A heated food cabinet has a hollow rear wall. This piece is its inner half: it closes the back of the chamber and ties the two side walls together. The chamber runs up to 90 °C. We need 300 a year.

Datum: middle of the chamber face; x right as seen from the front, y up, z to the rear, in mm.
1. The side walls' faces stand at x ±208, and the wall is 878 high (y ±439). 4 mm rivets join them at z 15, y ±125 and ±375.
2. The heater box and the lamp box butt against the chamber face, with rivets at x ±120, y ±380.
3. A flat rear panel lies behind, on the heads of M4 rivet nuts seated at z 45. Two of the nuts belong to this piece, at x 0, y ±429.
4. The thermostat bulb's clip needs an M4 rivet nut at x −130, y 39.
5. Rivet nuts take 6 mm holes.

The piece has to meet four neighbours at right angles, so a folded pan does it in one sheet. I use 0.8 mm 430 stainless, laser cut and bent on the brake.

All four edges fold back 45 mm. The two long folds lie flat against the side walls and take the rivets there, 15 mm behind the chamber face. They need nothing more, so they end plain. The top and bottom folds carry the rear panel's nuts, so each gets a further 20 mm lip, with its nut in the middle. With lips on only two opposite edges, the last bends stay open to the punch.

The chamber face itself is pierced only by four rivets and the bulb clip's nut, which leaves it easy to wipe. Small gaps at the corners keep the folds from tearing into each other.

The part in FreeCAD (millimetres):

```python
"""Inner rear. Here x points right as seen from behind, against the brief's x, so the bulb clip's nut lies at x +130."""

import FreeCAD as App
import Part
from FreeCAD import Vector

SHEET, RADIUS, RELIEF, LIP = 0.8, 1, 0.5, 20
INSET = SHEET + RADIUS + RELIEF
RIVET_HOLE = 4.1
NUT_HOLE = 6
WALL_D, WALL_H, BOTTOM = 590, 878, 22
SCREW_EDGE, SCREW_RISE = 10, 250
CHAMBER_W = 416
CHAMBER_D = 545
RIVET_X, RIVET_Z, RIVET_BACK = 120, 380, 15
MID = BOTTOM + WALL_H / 2
PHIAL_X = -130
PHIAL_Z = 490
HEIGHT = WALL_D - CHAMBER_D


def row(pitch, count):
    return [pitch * (k - (count - 1) / 2) for k in range(count)]


def block(width, length, height, z=0):
    return Part.makeBox(width, length, height, Vector(-width / 2, -length / 2, z))


def round_ends(shape, radius):
    edges = [e for e in shape.Edges if e.BoundBox.XLength > 1]
    return shape.makeFillet(radius, edges)


def round_sides(shape, radius):
    edges = [
        e
        for e in shape.Edges
        if e.BoundBox.YLength > 1 and e.BoundBox.ZMax < HEIGHT / 2
    ]
    return shape.makeFillet(radius, edges)


# Floor and end walls, with lips
end_space = round_ends(
    block(CHAMBER_W, WALL_H - 2 * SHEET, HEIGHT - 2 * SHEET, SHEET), RADIUS
)
lip_gap = block(CHAMBER_W, WALL_H - 2 * LIP, HEIGHT, HEIGHT / 2)
ends = round_ends(block(CHAMBER_W - 2 * INSET, WALL_H, HEIGHT), RADIUS + SHEET)
ends = ends.cut(end_space).cut(lip_gap)

# Floor and side walls
side_space = round_sides(block(CHAMBER_W - 2 * SHEET, WALL_H, HEIGHT, SHEET), RADIUS)
sides = round_sides(block(CHAMBER_W, WALL_H - 2 * INSET, HEIGHT), RADIUS + SHEET)
sides = sides.cut(side_space)

# Nut holes in the lips and the floor
lip_nuts = [
    Part.makeCylinder(NUT_HOLE / 2, 4 * SHEET, Vector(0, y, HEIGHT - 2 * SHEET))
    for y in row(WALL_H - 2 * SCREW_EDGE, 2)
]
clip_nut = Part.makeCylinder(
    NUT_HOLE / 2,
    4 * SHEET,
    Vector(-PHIAL_X, PHIAL_Z + SCREW_EDGE - MID, -2 * SHEET),
)

# Rivet holes in the floor and the side walls
floor_rivets = [
    Part.makeCylinder(RIVET_HOLE / 2, 4 * SHEET, Vector(x, y, -2 * SHEET))
    for x in (-RIVET_X, RIVET_X)
    for y in (-RIVET_Z, RIVET_Z)
]
side_rivets = [
    Part.makeCylinder(
        RIVET_HOLE / 2,
        2 * CHAMBER_W,
        Vector(-CHAMBER_W, y, RIVET_BACK),
        Vector(1, 0, 0),
    )
    for y in row(SCREW_RISE, 4)
]

# Riveted between the sides
result = ends.fuse(sides).removeSplitter()
for hole in lip_nuts + [clip_nut] + floor_rivets + side_rivets:
    result = result.cut(hole)
Part.show(result)
```
